- Sliding tube that carries a microscope's camera and moves it 6 mm up for focus, without turning.
- Datum: its top end at the lowest position; distances run down.
- Slides in a fixed 25 mm bore that begins at 35.5 mm. A fixed 2 mm dog there, at 55.5 mm, must key the tube and end its upward travel.
- A focusing sleeve turns round it, 25 mm bore from 13.5 to 33 mm, and lifts it by a 2 mm dog at 28 mm.
- Both dogs reach in to 11.25 mm from the axis.
- A camera collar rests on the top end; its 38 mm bore surrounds the first 7.5 mm. Three M3 screws in it, at 3 mm, must centre it and draw it down.
- Camera load 6 N; 18 mm clear for the light.
- 2,000 a year.

The sleeve turns and the tube must not, so the two dogs need different cuts. The lifting dog runs in a ring groove 2.05 mm wide. The fixed dog runs in a lengthwise slot that allows 6 mm of travel; its lower end stops the rise.

Both cuts go down to a radius of 11.1 mm, clear of the dogs' tips. With a 20 mm bore the wall is still 1.1 mm under both cuts and 2.5 mm along the rest of the barrel.

The tube is 24.96 mm across and 64.5 mm long. It stays 29 mm deep in the fixed bore when down and 23 mm when up, so a 6 N camera rocks it little.

The head widens to 36 mm over a cone that narrows downward from there. Screws pressed on this cone centre the collar and pull it onto the top face together.

I turn it from 6061, mill the slot and anodise the whole.

The part in build123d (millimetres):

```python
"""Port tube. z runs up; the top end, from which the brief measures down, is at z = 184.5."""

from build123d import *

UP = (0, 0, 1)
BACK = (0, 1, 0)
CUT = Mode.SUBTRACT
EDGE = 0.3
PLAY = 0.04
PORT_D = 25
PORT_Z = 177
PORT_FOOT, PORT_SEAT, PORT_TRAVEL = 120, 184.5, 6  # the collar rests on the port tube, which slides without turning
DOG_D = 2
DOG_R = 11.25
KEY_Z = 129
LIFT_Z = 156.5
DOG_SLOT, DOG_ROOT = DOG_D + 0.05, 2 * DOG_R - 0.3


def turned(z, outside, inside=(), edge=EDGE):
    """Revolves steps (diameter, up to z) that start at z; a pair of diameters is a cone. Outside corners are chamfered."""
    def steps(rows, z):
        for d, top in rows:
            d0, d1 = d if isinstance(d, tuple) else (d, d)
            yield from (Vector(d0 / 2, z), Vector(d1 / 2, top))
            z = top
    ring = [*steps(outside, z), *list(steps(inside or [(0, outside[-1][1])], z))[::-1]]
    ring, points = [p for p, q in zip(ring, ring[1:] + ring[:1]) if p != q], []
    for a, p, b in zip(ring[-1:] + ring, ring, ring[1:] + ring[:1]):
        u, v = (p - a).normalized(), (b - p).normalized()
        sharp = edge and p.X and u.cross(v).Z > 0.99 and min((p - a).length, (b - p).length) > 2.5 * edge
        points += [p - u * edge, p + v * edge] if sharp else [p]
    with BuildSketch(Plane.XZ) as section:
        Polygon(*points, align=None)
    revolve(section.sketch, Axis.Z)


def port_blank():
    with BuildPart() as blank:  # the centring screws draw the collar down on the cone
        turned(PORT_FOOT, [(PORT_D - PLAY, LIFT_Z - DOG_SLOT / 2), (DOG_ROOT, LIFT_Z + DOG_SLOT / 2), (PORT_D - PLAY, PORT_Z + 0.5), ((32, 36), PORT_SEAT - 1), (36, PORT_SEAT)], [(20, PORT_SEAT)], 0.15)
    return blank.part


with BuildPart() as tube:
    add(port_blank())
    with BuildSketch(Plane((0, DOG_ROOT / 2, KEY_Z - PORT_TRAVEL / 2), UP, BACK)):
        SlotCenterToCenter(PORT_TRAVEL, DOG_SLOT)
    extrude(amount=2, mode=CUT)

result = tube.part
```
